On the one valve in a pneumatic terminal that has a single override, the second button's opening has to be closed so that a 1 mm probe can't enter (IP40) and nobody takes it for a working button. Heights from the circuit board's upper face: the board is 0.8 mm thick with a 3.1 mm hole on the opening's axis and a plastic plate directly below; the hood above has a round room 4.8 mm wide from 1.5 to 4.3 mm, then narrows to a 4.2 mm hole that ends at 5.5 mm. The part is dropped in before the hood goes on, must stay in place in any position without further parts, sees -5 to 50 °C and no working load, and is needed 20,000 times a year.

With the board below and the hood's narrower hole above, this part can be held by its shape alone. It is a small cup, 4.6 mm wide at the foot and 4.5 mm at the top, so it can't leave through the 4.2 mm hole. It stands 4.2 mm high, which leaves 0.1 mm under the hood's shoulder: too little for a probe to pass, and too little for the part to move like a button.

A spigot 2.95 mm wide centres it in the board's hole. It is 0.7 mm long, so the cup's foot rests on the board before the spigot touches the plate below.

It is injection moulded in acetal, which takes up little moisture and so keeps that 0.1 mm gap. The cup is hollow from the top to keep the side walls at 0.8 to 0.95 mm; a solid plug would sink as it cooled. Inside and outside are tapered, so it leaves a two-plate mould without slides.

The part in FreeCAD (millimetres):

```python
"""Blank button. Shuts the empty collar; it stands with its spigot in the board's hole."""

import FreeCAD as App
import Part
from FreeCAD import Vector

PUSH = 2
LUG = (5.9, 1.2, 2.3)
SKIRT_D = 4.6
SKIRT_BORE = 3
BUTTON_HOLE = 3.1


def turned(*outline):
    """An outline of (diameter, z) revolved about z."""
    points = [Vector(d / 2, 0, z) for d, z in outline]
    profile = Part.Face(Part.makePolygon(points + points[:1]))
    return profile.revolve(Vector(0, 0, 0), Vector(0, 0, 1), 360)


top, spigot = PUSH + LUG[2] - 0.1, BUTTON_HOLE - 0.15

result = turned((0, -0.7), (spigot, -0.7), (spigot, 0), (SKIRT_D, 0), (SKIRT_D - 0.1, top), (SKIRT_BORE - 0.1, top), (SKIRT_BORE - 0.3, 0.8), (0, 0.8))
Part.show(result)
```
